This is the buoyant body of a radio-steered rescue float that swimmers cling to in the sea.

- Datum: x from the centreline, y forward from the drive outlets, z up from mid-thickness.
- Drives on x = ±282 end at y 265. A cap of 88 mm bore covers each leg's end from y 251; four bosses in it, at 45°, reach in to radius 39.5.
- Held inside: a 25 mm tube on each drive axis, up to y 708, and a 12 mm rod, 510 long, across at y 568.
- Sealed box centred at y 803: oval rim 252 x 177, z 31.5 to 45; body 225 x 150, tapering to 222 x 147 at the bottom. A 2 mm pan rim, 252 x 177, ends flush at z -50.
- 24 mm cable glands at x ±105, y 790, z 19 each send three 4.8 mm cables to the motor's socket in a drive, which takes them one over the other, 5 mm apart, the middle one at z 33. An air vent sits under the left gland.
- Handhold at y 568 for 500 N.
- About 21 litres of buoyancy, within 1,100 x 750 mm.
- 2,000 a year.

Buoyancy that survives a puncture means closed-cell foam, so I mould polypropylene beads in steam, round the tubes and the rod. The two drives and the handhold between them make a U. It is 100 mm thick with 49 mm edge radii, so there is no corner to hit a swimmer.

The handhold is a 55 mm round bar over the 12 mm rod, blended into the legs with 15 mm radii. A slot of 74 mm ahead of it takes the fingers. Foam shrinks as it cools and the rod doesn't, so the rod's ends have 5 mm pockets to slide into.

The cables lie one over the other in a deck groove. It is 6.6 mm wide at the top and less than 4.7 mm below, which grips the 4.8 mm cores without clips. At the glands it is wide to the bottom, so the cables drop in with the box. Shafts beside the box make room for the glands. Walls are drafted 1°.

The model, in FreeCAD:

```python
"""Hull. Expanded polypropylene foam, without the grain of its beads"""

import FreeCAD as App
import Part
from FreeCAD import Vector
from math import asin, cos, hypot, pi, radians, sin, tan

FOAM_DRAFT = 1  # degrees
FOAM_LEAN = tan(radians(FOAM_DRAFT))
SIDES = (-1, 1)  # left, right
LENGTH = 1000
BOW_R = 332
HULL_T = 100
DECK = HULL_T / 2
EDGE_R = 49
LEG_X = 282  # thruster axes
LEG_ARC_R = 3100  # the legs taper on their inner side
SLOT_Y, SLOT_R = 670, 102  # front edge and corners of the hand slot
BAR_Y, BAR_D, BAR_BLEND = 568, 55, 15
COVER_Y = 803
POCKET_GAP, POCKET_BLEND = 0.3, 4
GROOVE_W, GROOVE_LEDGE = 6.6, 46
GROOVE_KNOTS = ((272.5, 550), (243.5, 668), (135, 779.5), (112, 789))
CORE_PITCH = 5
CORE_Z = 39.7
GRIP_W = 4.7  # the groove under its ledge, narrower than the cores
GROOVE_DIP = (121, 170)  # x between which the cores sink to the gland
BOX_SQUEEZE = 0.8  # the foam is pressed by the box
NECK_R, NECK_NOTCH = 44.2, 25.3  # the leg's end inside its anchor, corners cut for the anchor's bosses
LEG_ROD_D = 25
LEG_ROD = 500
LEG_ROD_END = 208
BAR_ROD_D, BAR_ROD = 12, 510  # stiffener moulded into the crossbar
ROD_ROOM, ROD_ROOM_W = 5, 15  # it lies between two blades of the mould, and its ends slide this far into their pockets as the foam shrinks
ROD_PIN_D = 6  # the mould's pins carry the rods from below
ROD_PINS = [(side * x, y) for side in SIDES for x, y in ((LEG_X, 690), (235, BAR_Y))]
SLEEVE_TOP = 265
ANCHOR_H = 14
LINK_R = 33
COVER_A, COVER_B = 126, 88.5
LID_Z = 41.5
LID_T = 3.5
LID_TOP = LID_Z + LID_T
FLANGE_T = 4.3
SKIRT_END = 31.5
BOX_WALL, WALL_TOP, WALL_FOOT = 3, 13.5, 15  # insets of the outer face
SKID_T = 2
PLATE_T = 3
PLATE_Z = SKID_T - DECK
PLATE_TOP = PLATE_Z + PLATE_T
GLAND_ANGLE, GLAND_FLAT, GLAND_OFFSET = 15, 121.5, 15
GLAND_Z = 19
SHAFT_L = 27
SHAFT_W = 30

WALL_SLOPE = (WALL_FOOT - WALL_TOP) / (LID_Z - FLANGE_T - PLATE_TOP)


def inner_inset(z):
    return BOX_WALL + WALL_FOOT - WALL_SLOPE * (z - PLATE_TOP)


def gland_origin(side):
    """On a flat of the box's inner face, seen from above."""
    reach, c, s = GLAND_FLAT - inner_inset(GLAND_Z), cos(radians(GLAND_ANGLE)), sin(radians(GLAND_ANGLE))
    return Vector(side * (reach * c + GLAND_OFFSET * s), COVER_Y + GLAND_OFFSET * c - reach * s, 0)


ANCHOR_Z = SLEEVE_TOP - ANCHOR_H
CORE_ROOM = 1.5 * CORE_PITCH  # from the middle core to the groove's floor


def middle(edge):
    """A point halfway along an edge."""
    return edge.valueAt((edge.FirstParameter + edge.LastParameter) / 2)


def prism(points, way):
    """A polygon extruded along a vector."""
    return Part.Face(Part.makePolygon(points + points[:1])).extrude(way)


def rounded_rectangle(length, width, r, z):
    x, y = length / 2, width / 2
    a, b, k = x - r, y - r, r * (1 - cos(pi / 4))
    return Part.Wire([
        Part.LineSegment(Vector(-a, -y, z), Vector(a, -y, z)).toShape(),
        Part.Arc(Vector(a, -y, z), Vector(x - k, k - y, z), Vector(x, -b, z)).toShape(),
        Part.LineSegment(Vector(x, -b, z), Vector(x, b, z)).toShape(),
        Part.Arc(Vector(x, b, z), Vector(x - k, y - k, z), Vector(a, y, z)).toShape(),
        Part.LineSegment(Vector(a, y, z), Vector(-a, y, z)).toShape(),
        Part.Arc(Vector(-a, y, z), Vector(k - x, y - k, z), Vector(-x, b, z)).toShape(),
        Part.LineSegment(Vector(-x, b, z), Vector(-x, -b, z)).toShape(),
        Part.Arc(Vector(-x, -b, z), Vector(k - x, k - y, z), Vector(-a, -y, z)).toShape(),
    ])


def drafted_block(length, width, r, start, end):
    """A rounded block that widens by the foam's draft from one z to the other."""
    grow = abs(end - start) * FOAM_LEAN
    return Part.makeLoft([rounded_rectangle(length, width, r, start),
                          rounded_rectangle(length + 2 * grow, width + 2 * grow, r + grow, end)], True, True)


def oval(inset, z):
    """The cover's ellipse."""
    return Part.Wire([Part.Ellipse(Vector(0, COVER_Y, z), COVER_A - inset, COVER_B - inset).toShape()])


def oval_body(low, high):
    """A drafted oval between two (inset, z) levels."""
    return Part.makeLoft([oval(*low), oval(*high)], True, True)


def groove_path():
    """Middle line of the right cable groove, from the leg's end to the box."""
    start, end = Vector(LEG_X, ANCHOR_Z - 5, 0), Vector(LEG_X, SLEEVE_TOP + 15, 0)
    edges = [Part.LineSegment(start, end).toShape()]
    tangent = Vector(0, 1, 0)
    for x, y in GROOVE_KNOTS:  # tangent arcs
        start, end = end, Vector(x, y, 0)
        length = (end - start).Length
        chord = (end - start) * (1 / length)
        bisector = tangent + chord
        halfway = start + bisector * (length / (2 * bisector.dot(chord)))
        edges.append(Part.Arc(start, halfway, end).toShape())
        tangent = chord * (2 * tangent.dot(chord)) - tangent
    return Part.Wire(edges)


def slit(width, floor):
    """A drafted cut along the right groove."""
    y, top = ANCHOR_Z - 5, DECK + 2
    wide = width / 2 + 2 * FOAM_LEAN
    narrow = wide - (top - floor) * FOAM_LEAN
    profile = Part.makePolygon([Vector(LEG_X - narrow, y, floor), Vector(LEG_X + narrow, y, floor),
                                Vector(LEG_X + wide, y, top), Vector(LEG_X - wide, y, top),
                                Vector(LEG_X - narrow, y, floor)])
    return groove_path().makePipeShell([profile], True, False)


def groove():
    """Along the leg its narrow part grips the cores; at the box it is wide to the bottom, so that they drop in with the gland."""
    floor, at_gland, at_socket = CORE_Z - CORE_ROOM, GLAND_Z - CORE_ROOM - 0.3, LINK_R - CORE_ROOM
    below = [(GROOVE_DIP[0] + 12, at_gland), (GROOVE_DIP[0] + 12, 0), (BOW_R, 0), (BOW_R, GROOVE_LEDGE),
             (GROOVE_DIP[1] + 6, GROOVE_LEDGE), (GROOVE_DIP[1] - 4, floor - 1)]
    mouth = slit(GROOVE_W, at_gland).cut(prism([Vector(x, 0, z) for x, z in below], Vector(0, LENGTH, 0)))
    # it sinks toward the motor's socket
    below = [(ANCHOR_Z, at_socket), (ANCHOR_Z, 0), (LENGTH, 0), (LENGTH, floor), (SLEEVE_TOP + 3, floor)]
    grip = slit(GRIP_W, at_socket).cut(prism([Vector(0, y, z) for y, z in below], Vector(LENGTH, 0, 0)))
    return mouth.fuse(grip)


def leg_end():
    """The neck that keys the anchor, about the thruster's axis."""
    end = Part.makeCylinder(NECK_R, ANCHOR_H + 4, Vector(0, ANCHOR_Z, 0), Vector(0, 1, 0))
    end.rotate(Vector(0, 0, 0), Vector(0, 1, 0), 45)  # its seam falls in a notch
    for x in SIDES:
        for z in SIDES:
            corners = [(NECK_NOTCH, NECK_NOTCH), (DECK, NECK_NOTCH), (NECK_NOTCH - 0.5, DECK)]
            end = end.cut(prism([Vector(x * u, ANCHOR_Z - 1, z * v) for u, v in corners], Vector(0, ANCHOR_H + 6, 0)))
    # drafted end
    low, high = ANCHOR_Z + 0.02, ANCHOR_Z + DECK * FOAM_LEAN
    side_view = [(low, 0), (high, -DECK), (SLEEVE_TOP + 5, -DECK), (SLEEVE_TOP + 5, DECK), (high, DECK)]
    return end.common(prism([Vector(-DECK, y, z) for y, z in side_view], Vector(2 * DECK, 0, 0)))


def gland_shafts():
    """From the cover's seat down to the skid's rim."""
    shafts = []
    for side in SIDES:
        shaft = drafted_block(SHAFT_L, SHAFT_W, 4, PLATE_Z - 1, SKIRT_END + 1)
        shaft.rotate(Vector(0, 0, 0), Vector(0, 0, 1), -side * GLAND_ANGLE)
        shaft.translate(gland_origin(side))
        shafts.append(shaft)
    return shafts


def stiffeners():
    """The room that the three rods take in the hull."""
    rods = [Part.makeCylinder(LEG_ROD_D / 2, LEG_ROD, Vector(side * LEG_X, LEG_ROD_END, 0), Vector(0, 1, 0)) for side in SIDES]
    return rods + [Part.makeCylinder(BAR_ROD_D / 2, BAR_ROD, Vector(-BAR_ROD / 2, BAR_Y, 0), Vector(1, 0, 0))]


inner, corner_y = LEG_X - HULL_T / 2, SLOT_Y - SLOT_R
turn = asin((corner_y - SLEEVE_TOP) / (LEG_ARC_R - SLOT_R))
knee = (inner - LEG_ARC_R * (1 - cos(turn)), SLEEVE_TOP + LEG_ARC_R * sin(turn))
corner_x = knee[0] - SLOT_R * cos(turn)
half_turn, corner_turn = turn / 2, (turn + pi / 2) / 2


def leg_outline(side):
    """From the bow down the outer side of a leg and up its inner side to the hand slot."""
    bow_end = Vector(side * BOW_R, LENGTH - BOW_R, -DECK)
    outer_end = Vector(side * BOW_R, SLEEVE_TOP, -DECK)
    inner_end = Vector(side * inner, SLEEVE_TOP, -DECK)
    knee_point = Vector(side * knee[0], knee[1], -DECK)
    return [
        Part.LineSegment(bow_end, outer_end).toShape(),
        Part.LineSegment(outer_end, inner_end).toShape(),
        Part.Arc(inner_end,
                 Vector(side * (inner - LEG_ARC_R * (1 - cos(half_turn))), SLEEVE_TOP + LEG_ARC_R * sin(half_turn), -DECK),
                 knee_point).toShape(),
        Part.Arc(knee_point,
                 Vector(side * (corner_x + SLOT_R * cos(corner_turn)), corner_y + SLOT_R * sin(corner_turn), -DECK),
                 Vector(side * corner_x, SLOT_Y, -DECK)).toShape(),
    ]


slot_front = Part.LineSegment(Vector(-corner_x, SLOT_Y, -DECK), Vector(corner_x, SLOT_Y, -DECK)).toShape()
bow = Part.Arc(Vector(BOW_R, LENGTH - BOW_R, -DECK), Vector(0, LENGTH, -DECK), Vector(-BOW_R, LENGTH - BOW_R, -DECK)).toShape()
outline = Part.Wire(leg_outline(-1) + [slot_front] + leg_outline(1)[::-1] + [bow])
hull = Part.Face(outline).extrude(Vector(0, 0, HULL_T))
hull = hull.makeFillet(EDGE_R, [e for e in hull.Edges if abs(e.CenterOfMass.z) > DECK - 1 and e.CenterOfMass.y > SLEEVE_TOP + 1])

# crossbar, blended into the legs
bar = Part.makeCylinder(BAR_D / 2, 2 * LEG_X, Vector(0, 0, -LEG_X))
bar.Placement = App.Placement(Vector(0, BAR_Y, 0), App.Rotation(Vector(0, 1, 0), 90))
hull = hull.fuse(bar)
hull = hull.makeFillet(BAR_BLEND, [e for e in hull.Edges if abs(hypot(middle(e).y - BAR_Y, middle(e).z) - BAR_D / 2) < 0.01
                                   and abs(middle(e).x) > corner_x])

# seat of the cover
mouth = POCKET_GAP + (DECK + 1 - SKIRT_END) * FOAM_LEAN
hull = hull.cut(oval_body((-POCKET_GAP, SKIRT_END + BOX_SQUEEZE), (-mouth, DECK + 1)))
hull = hull.makeFillet(POCKET_BLEND, [e for e in hull.Edges if middle(e).z > LID_TOP
                                      and abs(hypot(middle(e).x / (COVER_A + mouth), (middle(e).y - COVER_Y) / (COVER_B + mouth)) - 1) < 0.01])

# well for box and heat plate, and recess for the skid's rim
hull = hull.cut(oval_body((WALL_FOOT, PLATE_Z - 1), (WALL_TOP - POCKET_GAP, SKIRT_END + 1)))
hull = hull.cut(oval_body((-POCKET_GAP - 0.2, -DECK - 1), (-POCKET_GAP, PLATE_Z)))
for shaft in gland_shafts():
    hull = hull.cut(shaft)

# drafted shoulders for the sleeves
far = SLEEVE_TOP + HULL_T * FOAM_LEAN
shoulders = [(SLEEVE_TOP + 0.02, 0), (far, HULL_T), (ANCHOR_Z, HULL_T), (ANCHOR_Z, -HULL_T), (far, -HULL_T)]
hull = hull.cut(prism([Vector(-LENGTH, y, z) for y, z in shoulders], Vector(2 * LENGTH, 0, 0)))
for side in SIDES:
    hull = hull.fuse(leg_end().translated(Vector(side * LEG_X, 0, 0)))
right = groove()
hull = hull.cut(right).cut(right.mirror(Vector(0, 0, 0), Vector(1, 0, 0)))

for rod in stiffeners():
    hull = hull.cut(rod)
for x, y in ROD_PINS:
    hull = hull.cut(Part.makeCone(ROD_PIN_D / 2 + DECK * FOAM_LEAN, ROD_PIN_D / 2, DECK + 1, Vector(x, y, -DECK - 1)))
# room at the ends of the crossbar's rod
for side in SIDES:
    room = drafted_block(2 * ROD_ROOM, ROD_ROOM_W, 1, BAR_ROD_D / 2 + 1, 1 - DECK - BAR_ROD_D / 2)
    hull = hull.cut(room.translated(Vector(side * BAR_ROD / 2, BAR_Y, 0)))

result = hull
Part.show(result)
```
